Please design the pin that keeps a side stake in its socket on a timber carrier's deck. All distances run outward from the stake's axis.

The stake is a 40 mm square tube in a 45 mm socket with 2 mm walls. Both have 10.5 mm cross holes. A collar, 10.2 mm bore, will be welded on your pin and bears on the socket from 22.5 to 43 mm. An M10 locknut tightens on the socket's inner face. The deck's edge ends at 39 mm. Outside it the pin needs a handle, to hold it while the nut is turned. Moving track cleats pass 57 mm below the pin's axis.

A winched log may snag the stake and lift it with 8 kN. Wet, muddy work; 60 a year.

One 10 mm rod can be pin and handle together. The lift shears it on both sides of the stake: once through the full 78 mm², once through the thread's 58 mm². That is 8,000 / 136 = 59 MPa, which S235 carries, and this steel bends cold.

The inner end reaches 37.5 mm past the axis, 15 beyond the socket, so the 11.4 mm locknut is fully engaged. The M10 thread is 22 mm long. Outward the rod runs to 60 mm and turns through a right angle into a handle that ends 45 mm from the pin's axis. The bend radius is 15 mm to the centre line, so the bend starts at 45 mm, just clear of the collar. The handle stands 16 mm off the deck's edge, room for fingertips.

The handle is short because only the nut's grip keeps it from turning. If that slackens, the handle swings down, and one of 105 mm, long enough for a whole hand, would reach 105 - 57 = 48 mm into the moving cleats. At 45 mm it clears them by 57 - 45 = 12 mm whichever way it points. A piece of pipe slipped over its 30 mm straight end holds the pin while the nut is turned, and comes off afterwards.

The thread is cut while the rod is straight. After bending, the pin is powder coated with its collar, the thread masked so that the nut still runs on.

CAD program (FreeCAD, mm):

```python
"""Stake pin."""

import FreeCAD as App
import Part
from FreeCAD import Vector

SOCKET_TUBE = (45, 45, 2)
STAKE_PIN_D = 10
STAKE_PIN_OUT = 60
STAKE_PIN_PATH = [(45, STAKE_PIN_OUT), (0, STAKE_PIN_OUT), (0, -SOCKET_TUBE[1] / 2 - 15)]  # the handle stays clear of the cleats, 57 below the axis, even if it swings down
ROD_BEND = 1.5  # diameters, to the centre line
corners = [Vector(x, y, 0) for x, y in STAKE_PIN_PATH]
d = STAKE_PIN_D
radius = ROD_BEND * STAKE_PIN_D

start, corner, end = corners

# Straight legs, up to the tangent points of the bend
handle = Part.makeCylinder(d / 2, start.x - corner.x - radius, start, Vector(-1, 0, 0))
pin = Part.makeCylinder(d / 2, corner.y - end.y - radius, end, Vector(0, 1, 0))

# Quarter bend between the legs
section = Part.Face(Part.Wire(Part.makeCircle(d / 2, corner + Vector(radius, 0, 0), Vector(1, 0, 0))))
bend = section.revolve(corner + Vector(radius, -radius, 0), Vector(0, 0, 1), 90)

result = handle.multiFuse([bend, pin]).removeSplitter()
Part.show(result)
```
